Dusty air has to cross from a robot's moving cleaning head to its body. This part is the flexible duct between them.
- Both pipe ends are ovals, 49 × 23 mm, 67 mm apart on one level axis. Each offers 9 mm of length, with a bead 0.8 mm high near its end.
- The head end moves 33 mm down and 13 mm up, comes 6 mm nearer, and tips 5° up or 11° down.
- Suction 5 kPa, with a clear section of at least 550 mm².
- It may carry only part of the head's 9 N weight; the rest must lie on the floor.
- Midway, two upright pegs, 3.3 mm thick, stand 29.7 mm to either side, for support.
- Above the axis 15 mm is free. Leads and a hose pass 34.5 mm to the sides, 5 mm above the axis.
- Damp dust, grit, years of daily strokes. 30,000 a year.

Two demands conflict: soft enough to let the head drop, stiff enough not to be sucked flat. Deep folds answer both. Across the duct they stand as rings against the suction; lengthwise they bend easily.

There are fourteen folds at a pitch of 4.7 mm, 5.4 mm deep including a wall of 0.75 mm. Inside, 42.7 × 16.7 mm stays clear, which is 650 mm². TPU of Shore 85 A stands flexing and grit. Its share of the head's weight and its life are to be tested.

The first and last folds need corners of their own. Their flank beside the cuff is flatter, so rounding takes less off their crests: with corners as high as the others', they would be 6.7 mm deep and rise 15.04 mm above the axis, where 15 mm is free. So these two corners lie lower, by 2.4 mm outside and 0.6 mm inside. Once rounded, the crests rise 13.7 mm like the others, which leaves 1.3 mm free, and the wall there is 0.75 mm too.

Each cuff is 0.25 mm smaller all round than its pipe and has a groove for the bead, so it is stretched on. That presses only on the oval's round ends, not on its 26 mm flats, so each cuff is also bonded all round to stay tight. Two lugs with 3 mm holes grip the pegs and keep the middle from sagging.

It is moulded round a core and stripped off with air, which this soft material allows in spite of the folds.

CAD program (FreeCAD, mm):

```python
"""Bellows. Its axis runs along x at y = 0, z = 78, with z up; the head's end is at x = -81, the body's at x = 4."""

import math
import FreeCAD as App
import Part
from FreeCAD import Vector

SIDES = (1, -1)
DUCT_Z = 78
DUCT_W = 49
DUCT_H = 23
BELLOWS_X, CUFF, BEAD = (-81, 4), 9, 0.8  # each cuff is stretched over a bead and bonded all round
FOLDS, FOLD_ROOT, FOLD_CREST, FOLD_WALL, FOLD_R = 14, -3.2, 4.9, 0.75, 0.3  # where the flanks meet, across the duct's outline
HANGERS = [(sum(BELLOWS_X) / 2, s * 29.7) for s in SIDES]  # pegs that keep the bellows from sagging midway


def poly(*corners):
    """A polygon in (x, z); a third number rounds that corner. The last corner stays sharp."""
    points = [Vector(c[0], 0, c[1]) for c in corners]
    edges = []
    last = points[-1]
    for i, corner in enumerate(corners):
        p = points[i]
        if len(corner) > 2:
            r = corner[2]
            a = (points[i - 1] - p).normalize()
            b = (points[(i + 1) % len(points)] - p).normalize()
            half = a.getAngle(b) / 2
            reach = r / math.tan(half)
            first, middle, after = p + a * reach, p + (a + b).normalize() * (r / math.sin(half) - r), p + b * reach
            edges.append(Part.LineSegment(last, first).toShape())
            edges.append(Part.Arc(first, middle, after).toShape())
            last = after
        else:
            edges.append(Part.LineSegment(last, p).toShape())
            last = p
    return Part.Face(Part.Wire(edges))


def bellows_form(inside=False):
    """Oval, of Shore 85 A, with a cuff at each end. Its deep folds take the head's whole stroke and stand as rings against the suction.."""
    start, end = BELLOWS_X
    plain = -0.25 if inside else 1.5
    groove = [(CUFF - 2.6, plain), (CUFF - 2.2, plain + BEAD), (CUFF - 0.5, plain + BEAD)] * inside
    cuff = [(0, plain), *groove, (CUFF + 0.5, plain)]
    step = (end - start - 2 * cuff[-1][0]) / (2 * FOLDS)
    wall = inside * FOLD_WALL * math.hypot(step, FOLD_CREST - FOLD_ROOT) / step
    folds = [(start + cuff[-1][0] + k * step, (FOLD_CREST if k % 2 else FOLD_ROOT) - wall, FOLD_R + FOLD_WALL * (k % 2 != inside)) for k in range(1, 2 * FOLDS)]
    drop = 0.57 if inside else 2.43  # the flank beside a cuff is flatter, so the end crests' corners lie lower on their other flank, to be rounded to the others' height
    for k, way in ((0, 1), (-1, -1)):
        x, grow, r = folds[k]
        folds[k] = (x + way * drop * step / (FOLD_CREST - FOLD_ROOT), grow - drop, r)
    rows = [(start + x, grow) for x, grow in cuff] + folds + [(end - x, grow) for x, grow in cuff[::-1]]
    section = poly(*[(x, DUCT_Z + DUCT_H / 2 + grow, *r) for x, grow, *r in rows], (end, DUCT_Z), (start, DUCT_Z))
    flat = (DUCT_W - DUCT_H) / 2
    top = section.translated(Vector(0, -flat, 0)).extrude(Vector(0, 2 * flat, 0))
    parts = [top.mirror(Vector(0, 0, DUCT_Z), Vector(0, 0, 1))]
    for side in SIDES:
        profile = section.translated(Vector(0, side * flat, 0))
        parts.append(profile.revolve(Vector(0, side * flat, DUCT_Z), Vector(-side, 0, 0), 180))
    return top.multiFuse(parts).removeSplitter()


def hanger_bar(width, hole, bottom, top):
    """A bar across the bellows, round at both ends, with a hole in each."""
    x, y = HANGERS[0]
    r = width / 2
    outline = Part.Wire([
        Part.LineSegment(Vector(x + r, -y, bottom), Vector(x + r, y, bottom)).toShape(),
        Part.Arc(Vector(x + r, y, bottom), Vector(x, y + r, bottom), Vector(x - r, y, bottom)).toShape(),
        Part.LineSegment(Vector(x - r, y, bottom), Vector(x - r, -y, bottom)).toShape(),
        Part.Arc(Vector(x - r, -y, bottom), Vector(x, -y - r, bottom), Vector(x + r, -y, bottom)).toShape(),
    ])
    bar = Part.Face(outline).extrude(Vector(0, 0, top - bottom))
    for hx, hy in HANGERS:
        bar = bar.cut(Part.makeCylinder(hole / 2, top - bottom + 2, Vector(hx, hy, bottom - 1)))
    return bar


outside, inside = bellows_form(), bellows_form(inside=True)
bellows = outside.fuse(hanger_bar(6, 3, DUCT_Z - 1.5, DUCT_Z + 1.5))
bellows = bellows.cut(inside).removeSplitter()

result = bellows
Part.show(result)
```
